A robot's nose ends at the left in this corner piece, which carries the nose's line round to the body's side. It sits on a panel 84 mm high that leans back by 10 mm; from the middle of the panel's lower edge, the nose's middle piece ends 165 mm to the left, where its section reaches 37 mm forward at 74 up, 18 mm forward at its underside, 26 up, and rises to 95 up. Tapping screws come through the panel at 68 up, 180 and 210 to the left; the body's side lies 265 to the left at the panel's foot and 233 at its top. A light strip 3.5 mm thick runs on from the middle piece, between 35 and 52 up, and tapers to a point at 205; damp air, light knocks, direct UV-C of 254 nm on its top from four upright lamps, the nearest about 0.3 m away, 100 a year.

The shape curves in two directions and has blind bosses inside, so at 100 a year it is sintered from PA12 powder, without a mould, and dyed black. Dye alone does not keep out the lamps' UV-C, under which the top would chalk and turn brittle, so the outside is also painted before the piece is fitted, with 0.06 mm of opaque black two-part polyurethane, renewed when it chalks. The back, the pilot holes and the light's groove are masked and stay bare.

At the joint it takes over the middle piece's section. From there the front falls back, from 37 mm ahead of the panel's foot to 32 mm at 225 and further towards the side, to let leaves slide off. It meets the side at 93 to 99°, where a sharp edge would catch them, so that edge is rounded to 3 mm. The rounding runs out just above the front's foremost line, 74 up; the last 5 mm or so of edge above it stay sharp, at about 115°, and can still hold a leaf now and then. The outer end is cut along the slope of the body's side and is flush with it.

Walls are 3 mm, and 4.4 to 5 mm at the sloping top, with a closed wall at the joint. Two 11 mm bosses with 3.2 mm pilot holes take the screws. Beyond 221 mm the tip is solid, 12 to 34 mm wide and up to 41 mm deep, about 30 cm³; a hollow would fit there and save about half of that powder, but the piece works without it. The light's groove is 3 mm deep and runs out to a point at 205 with the strip, and the front wall is 6 mm thick to leave 3 mm behind it.

The model, in build123d:

```python
"""Left nose corner. x runs forward, y to the left and z up; the middle of the panel's lower edge lies at (454, 0, 89)."""

import functools
from build123d import *

SHEET = 2
TAPPING_L = 13
PILOT_D = 3.2
BOSS_D = 11
PRINT_WALL = 3
WELD_GAP = 0.2
PLUG_HOLE = 13
DECK_X, DECK_TOP_X, DECK_Y, DECK_TOP_Y = 454, 444, 265, 233
DECK_LOW, DECK_CREASE, DECK_H = 11, 89, 173
DECK_SIDE = [(DECK_Y, DECK_LOW), (DECK_Y, DECK_CREASE), (DECK_TOP_Y, DECK_H)]
NOSE_LOW, NOSE_TIP_Z, NOSE_CREST_X = 115, 163, 456
NOSE_JOINT_Y = 165  # the nose is printed in three pieces
NOSE_ROWS = [(0, 482, 492, 192), (85, 480, 492, 190), (165, 472, 491, 184), (225, 461, 486, 178), (258, 454, 472, 174)]  # y, chin, tip, crest
NOSE_SCREW_Y, NOSE_SCREW_UP = (40, 140, 180, 210), 68
NOTCH_Y, NOTCH_X, STOP_X, RESET_D, RESET_X, RESET_Z = 62, 480, 463, 12, 454, 181
STOP_D = 16
STOP_SEAT = 3.5
EDGE_R = 3  # where the front meets the body's side, so that leaves slide off
NOSE_LIGHT_Y, NOSE_LIGHT_Z, NOSE_LIGHT_TAPER, NOSE_LIGHT_T = 205, (124, 141), 40, 3
NOSE_WAYS = [(0, 65), (-122, 43), (108, 68), (-108, 68)]  # leads of stop button, light, reset button and brake button
UP = (0, 0, 1)
DOWN = (0, 0, -1)
BACK = (-1, 0, 0)
LEFT = (0, 1, 0)
UNDER = (Align.CENTER, Align.CENTER, Align.MAX)
FRONT = Plane.XZ  # sketches in x and z; extrusions run to -y
SIGNS = (1, -1)


def at(x, y, z, way=UP, x_dir=None):
    """A place whose z axis looks along way: for a screw, the way that its head faces."""
    return Location(Plane((x, y, z), x_dir=x_dir, z_dir=way))


def spread(copies, places):
    return [copy * place for copy in copies for place in places]


def holes(places, d, reach=8):
    """Holes that run this far to both sides of each place."""
    with Locations(*places):
        Cylinder(d / 2, 2 * reach, mode=Mode.SUBTRACT)


def mirrored(points):
    """Half an outline, and its other half across the second axis."""
    return [*points, *[(-u, v) for u, v in points[::-1]]]


def side_slope(a, b):
    """Plane of a side's sloping face from a up to b (y, z): y runs up the slope, z outward. And the slope's length."""
    run = Vector(0, b[0] - a[0], b[1] - a[1])
    return Plane((0, *a), x_dir=BACK, z_dir=(0, run.Z, -run.Y)), run.length


def end_slope(a, b):
    """The same for an end's sloping face, from a up to b (x, z)."""
    run = Vector(b[0] - a[0], 0, b[1] - a[1])
    return Plane((a[0], 0, a[1]), x_dir=LEFT, z_dir=(run.Z, 0, -run.X)), run.length


END_SLOPE, END_SLOPE_L = end_slope((DECK_X, DECK_CREASE), (DECK_TOP_X, DECK_H))
NOSE_SCREWS = [END_SLOPE.location * at(s * y, NOSE_SCREW_UP, -SHEET, DOWN) for y in NOSE_SCREW_Y for s in SIGNS]
NOSE_WAY_PLACES = [END_SLOPE.location * Pos(y, up) for y, up in NOSE_WAYS]
STOP = Pos(STOP_X, 0, DECK_H)
RESET, RELEASE = BUTTONS = [at(RESET_X, s * NOTCH_Y, RESET_Z, (0, -s, 0)) for s in SIGNS]  # the second frees the brakes


@functools.cache
def nose_loft(wall):
    """The nose's outer body, or with a wall the room inside it."""
    foot = DECK_X + (DECK_TOP_X - DECK_X) * (NOSE_LOW - DECK_CREASE) / (DECK_H - DECK_CREASE)
    front = wall + NOSE_LIGHT_T if wall else 0
    with BuildPart() as body:
        for y, chin, tip, crest in sorted({(s * y, *rest) for y, *rest in NOSE_ROWS for s in SIGNS}):
            with BuildSketch(FRONT.offset(-y)):
                Polygon((foot - 4 * wall, NOSE_LOW + wall), (chin - front, NOSE_LOW + wall), (tip - front, NOSE_TIP_Z), (tip - 3 - front, DECK_H - 2 - wall),
                        (NOSE_CREST_X - front, crest - wall), (DECK_TOP_X + wall, crest - wall), (DECK_TOP_X + wall, DECK_H - wall),
                        *([(DECK_TOP_X - wall, DECK_H - wall)] if wall else []), align=None)
        loft()
    return body.part


def light_band(more):
    """What lies in front of the floor of the light's groove."""
    (low, high), half = NOSE_LIGHT_Z, NOSE_LIGHT_Y + more
    with BuildPart() as band:
        with BuildSketch(Plane.YZ.offset(DECK_X)):
            Polygon(*mirrored([(half, low - more), (half - NOSE_LIGHT_TAPER, high + more)]), align=None)
        extrude(amount=80)
        add(Pos(-NOSE_LIGHT_T, 0, 0) * nose_loft(0), mode=Mode.SUBTRACT)
    return band.part


@functools.cache
def whole_nose():
    slope, _ = side_slope(*DECK_SIDE[1:])
    with BuildPart() as room:  # hollow but for bosses, end walls and the seat of the stop button
        add(nose_loft(PRINT_WALL))
        Box(4 * DECK_X, 2 * (NOSE_SCREW_Y[-1] + BOSS_D), 4 * DECK_H, mode=Mode.INTERSECT)
        with Locations(*NOSE_SCREWS):
            Cylinder(BOSS_D / 2, 80, align=UNDER, mode=Mode.SUBTRACT)
        with Locations((NOTCH_X + PRINT_WALL, 0, DECK_H - STOP_SEAT)):
            Box(60, 2 * (NOTCH_Y + PRINT_WALL), 30, align=(Align.MAX, Align.CENTER, Align.MIN), mode=Mode.SUBTRACT)
        with Locations(*[(DECK_X, s * NOSE_JOINT_Y, DECK_H) for s in SIGNS]):
            Box(200, 2 * PRINT_WALL, 200, mode=Mode.SUBTRACT)
    with BuildPart() as nose:
        add(nose_loft(0))
        add(room.part, mode=Mode.SUBTRACT)
        add(light_band(WELD_GAP), mode=Mode.SUBTRACT)
        for side in (slope, Plane(Rot(0, 0, 180) * slope.location)):
            split(bisect_by=side, keep=Keep.BOTTOM)
        with BuildSketch(Plane.XY.offset(DECK_H)):
            with Locations((NOTCH_X, 0)):
                RectangleRounded(60, 2 * NOTCH_Y, 8, align=(Align.MAX, Align.CENTER))
        extrude(amount=30, mode=Mode.SUBTRACT)
        holes([STOP], STOP_D + 0.4, STOP_SEAT + 1)
        holes(BUTTONS, RESET_D + 0.4, PRINT_WALL + 1)
        holes(spread(BUTTONS, [Pos(0, 0, -PRINT_WALL - 5)]), RESET_D + 2, 5)
        holes(NOSE_SCREWS, PILOT_D, TAPPING_L + 3)
        holes(NOSE_WAY_PLACES[1:2], PLUG_HOLE, 60)
    return nose.part


y0 = NOSE_JOINT_Y
y1 = DECK_Y

with BuildPart() as part:
    add(whole_nose())
    with Locations((DECK_X, y0, DECK_H)):
        Box(200, y1 - y0, 200, align=(Align.CENTER, Align.MIN, Align.CENTER), mode=Mode.INTERSECT)
    side = part.faces().sort_by(Axis.Y)[-1]  # the outer end, flush with the body's side
    fillet([e for e in side.edges() if e.center().X > DECK_X and e.center().Z < NOSE_TIP_Z], EDGE_R)

result = part.part
```
